Four clamping studs cross a gripper's vacuum chamber. Each needs a passage that keeps outside air out of the chamber. Heights are from the chamber's floor, on the stud's axis.

- Lid underside at +30 mm, with a recess 18 mm wide and 6 mm deep.
- The floor has an 18.5 mm hole down to -4 mm, then an 18 mm bore down to -12 mm, open below.
- The stud rises by hand from below. It is 12 mm thick with a 6 mm threaded tip, and its shoulder is chamfered to a flat 9 mm across. Once the tip is in, the shank must follow without searching.
- Up to 50 kPa of vacuum outside the passage, air inside it.
- Carton dust. 400 a year.

Both ends have to seal in round seats, so this is a turned part, in aluminium 6061. The 22 mm body is 30 mm long and stands between floor and lid. Pilots of 17.9 mm enter the seats. They are 11.5 and 5.5 mm long, 0.5 mm short of each depth, so the shoulders seat and not the ends.

Each pilot has a groove 2 mm wide for a 1.5 mm O-ring, whose floor lies 1.2 mm from the seat's wall: 20% squeeze. Under it 1.3 mm of metal remains over the 13 mm bore.

A 6 mm tip can lean 3.5 mm off centre in that bore. The shoulder's flat then reaches 3.5 + 4.5 = 8 mm from the axis. A 1.5 mm chamfer opens the lower mouth to exactly that radius, so the shank slides in.

The part in FreeCAD (millimetres):

```python
"""Sleeve."""

import FreeCAD as App
import Part
from FreeCAD import Vector

VALVE_PLATE_T, VALVE_GAP, SEAT_PLATE_T = 8, 2, 2
CHAMBER_H = 30
STUD_LEAD = 1.5  # on the shoulder and in the sleeve's mouth: wherever a tip has entered, the shank follows
SLEEVE_D, SLEEVE_BORE, SLEEVE_SEAT, SLEEVE_SEAT_DEPTH = 22, 13, 18, 6
SLEEVE_END_PLAY = 0.5
RING_GROOVE_W = 2
RING_GROOVE_DEPTH = 1.2
RING_LAND = 1.5
PILOT_PLAY = 0.1
BREAK = 0.5  # lead-in chamfers
FLOOR_T = VALVE_PLATE_T + VALVE_GAP + SEAT_PLATE_T
SLEEVE_FOOT, SLEEVE_NECK = FLOOR_T - SLEEVE_END_PLAY, SLEEVE_SEAT_DEPTH - SLEEVE_END_PLAY


def tube(outer, inner, height, z):
    base = Vector(0, 0, z)
    return Part.makeCylinder(outer, height, base).cut(Part.makeCylinder(inner, height, base))


def lead_in(diameter, z, size=BREAK):
    return Part.makeCone(diameter / 2 + size, diameter / 2 - size, 2 * size, Vector(0, 0, z))


def ring_groove(seat, z):
    return tube(seat / 2, seat / 2 - RING_GROOVE_DEPTH, RING_GROOVE_W, z - RING_GROOVE_W / 2)


RING_INSET = RING_LAND + RING_GROOVE_W / 2
SLEEVE_RINGS = (RING_INSET - SLEEVE_FOOT, CHAMBER_H + SLEEVE_NECK - RING_INSET)

sleeve = tube(
    (SLEEVE_SEAT - PILOT_PLAY) / 2, SLEEVE_BORE / 2, SLEEVE_FOOT + CHAMBER_H + SLEEVE_NECK, -SLEEVE_FOOT
)
sleeve = sleeve.makeChamfer(BREAK, [e for e in sleeve.Edges if isinstance(e.Curve, Part.Circle)])
sleeve = sleeve.cut(lead_in(SLEEVE_BORE, -SLEEVE_FOOT, STUD_LEAD))
sleeve = sleeve.fuse(tube(SLEEVE_D / 2, SLEEVE_BORE / 2, CHAMBER_H, 0)).removeSplitter()
for z in SLEEVE_RINGS:
    sleeve = sleeve.cut(ring_groove(SLEEVE_SEAT, z))

result = sleeve
Part.show(result)
```
